- Cross member between two legs of a drone's landing frame, at mid-height. Two per aircraft, 100 a year.
- Datum: the member's middle, on its axis.
- Legs: 28 mm round, their axes 945 mm apart at this height, leaning 10.5 degrees toward each other as they rise.
- Two 22 mm tubes that carry the battery trays meet its side at 190 mm left and right of the middle, notched for a 25 mm round. Each brings 200 N down in a rough landing.
- Sideways landing: 1.2 kN racks this face of the frame, shared with one member above and one below.
- Outdoor use.

The batteries are the easy load: 200 N at 190 mm from the middle gives about 57 N m, or 55 MPa in a 25 x 3 mm tube. Racking is the hard one, because it bends the rail most at its ends, right at the welds, where 6061 drops to a yield of about 115 MPa. I estimate 114 MPa in the worst weld of the frame, so the wall is 3 mm and a test has to confirm it.

The tube is sawn, then notched at both ends to a 14.125 mm radius along the legs' 10.5 degree lean. That leaves an even gap of about 0.1 mm to weld. A square cut would touch the leaning leg at a single point and leave wide gaps to fill.

Once both ends are welded the tube is closed. A 3 mm hole underneath lets the hot air out, which would otherwise blow through the last of the bead.

The model, in build123d:

```python
"""Middle rail."""

import math
from build123d import *

ARM_Z = 790
BODY_H = 90
BOTTOM_T = 2
CAGE_TOP_X = 395
CAGE_LEAN = 10.5
HEAVY_WALL = 3  # legs, struts, low and middle rails: their welds bear 1 g sideways
LEG_D = 28
RAIL_D = 25
RAIL_Z = {"Low rail": 54, "Middle rail": 320, "Top rail": 590}
NOTCH_PLAY = 0.125
VENT_D = 3
LEG_FLANGE = (66, 126, 5)


def tan(a):
    return math.tan(math.radians(a))


def leg_x(z):
    return CAGE_TOP_X + (LEG_TOP - z) * tan(CAGE_LEAN)


FLOOR_Z = ARM_Z - BODY_H / 2
BELLY_Z = FLOOR_Z - BOTTOM_T
LEG_TOP = BELLY_Z - LEG_FLANGE[2]
BELOW = (Align.CENTER, Align.CENTER, Align.MAX)


def drilled(d, depth):
    """A hole down from each current location."""
    Cylinder(d / 2, depth, align=BELOW, mode=Mode.SUBTRACT)


def cage_tube(d, wall, length, notches=(), vent=True):
    """A tube along x about the origin. Each notch: (end, diameter of the tube that it sits on, that tube's lean from z toward the middle)."""
    with BuildPart() as tube:
        with BuildSketch(Plane.YZ):
            Circle(d / 2)
            Circle(d / 2 - wall, mode=Mode.SUBTRACT)
        extrude(amount=length / 2, both=True)
        for end, mate, lean in notches:
            with Locations(Pos(end * length / 2, 0) * Rot(0, -end * lean, 0)):
                Cylinder(mate / 2 + NOTCH_PLAY, 3 * d, mode=Mode.SUBTRACT)
        if vent:
            with Locations(Pos(0, 0, -d / 2) * Rot(180, 0, 0)):
                drilled(VENT_D, 2 * wall)
    return tube.part


name = "Middle rail"
wall = HEAVY_WALL

result = cage_tube(RAIL_D, wall, 2 * leg_x(RAIL_Z[name]), [(e, LEG_D, CAGE_LEAN) for e in (1, -1)])
```
